Grit that a robot's brush roller flicks backward must not escape under the machine. Add a wiper behind the roller's mouth.

It fixes to the underside of a flat plastic guard, 7.5 mm above the floor. Behind the mouth, which is 164 mm wide, the guard has a bar 12.5 mm deep. Two openings in that bar must stay free. They begin 63.5 mm either side of the middle and 4.4 mm behind the mouth's edge.

The robot mostly drives forward, at 0.32 m/s, on hard floors and short rugs. The wiper may not drag on a hard floor, and must give way to rug pile and to lumps without catching. The guard comes off now and then for cleaning, with the wiper on it. Plan for 200,000 a year.

One section serves along the whole length, so this is an extruded rubber profile cut to length. EPDM bends over pile and lumps and springs back.

The section is an L. A foot 8 mm wide and 1.2 mm thick gives room for glue on the 12.5 mm bar. From its front edge a blade hangs down, 6.7 mm below the guard. That leaves 0.8 mm over a hard floor: no drag, but dust and sand grains up to 0.8 mm can still pass. The wiper stops only the coarser grit, so the need is not fully met; a longer blade would close the gap only by dragging. No blade can do both, so before the die is cut the buyer must choose: let the blade brush a hard floor, or name the grain size that may pass.

The blade leans toward the tail, by 2 mm at its front face, so when the robot drives forward it trails and folds back over an obstacle. It tapers from about 1.6 mm under the foot to 1.2 mm at the tip, which spreads the bending more evenly.

The foot reaches further back than the front of the two openings. I therefore stop the strip 62 mm either side of the middle, 1.5 mm short of them, so the outer 20 mm of the mouth at each end has no wiper. Coarse grit escapes there too, and as drawn the need is missed at both ends.

To mend that, the strip must run on to 82 mm either side, with its foot trimmed from 8 to 3 mm wide beyond 62 mm. The foot then ends 3.5 mm behind the mouth's edge and the blade's tip 3.7 mm, both clear of the openings at 4.4 mm.

CAD program (FreeCAD, mm):

```python
"""Guard lip. z = 0 is the guard's underside; y = 0 is the foot's front edge, 0.5 mm behind the mouth's edge, and +y points to the tail."""

import FreeCAD as App
import Part
from FreeCAD import Vector

LIP_SECTION = [(0, 0), (8, 0), (8, -1.2), (2, -1.2), (3.2, -6.7), (2, -6.7)]

points = [Vector(-62, y, z) for y, z in LIP_SECTION]
section = Part.Face(Part.makePolygon(points + points[:1]))
lip = section.extrude(Vector(2 * 62, 0, 0))

result = lip
Part.show(result)
```
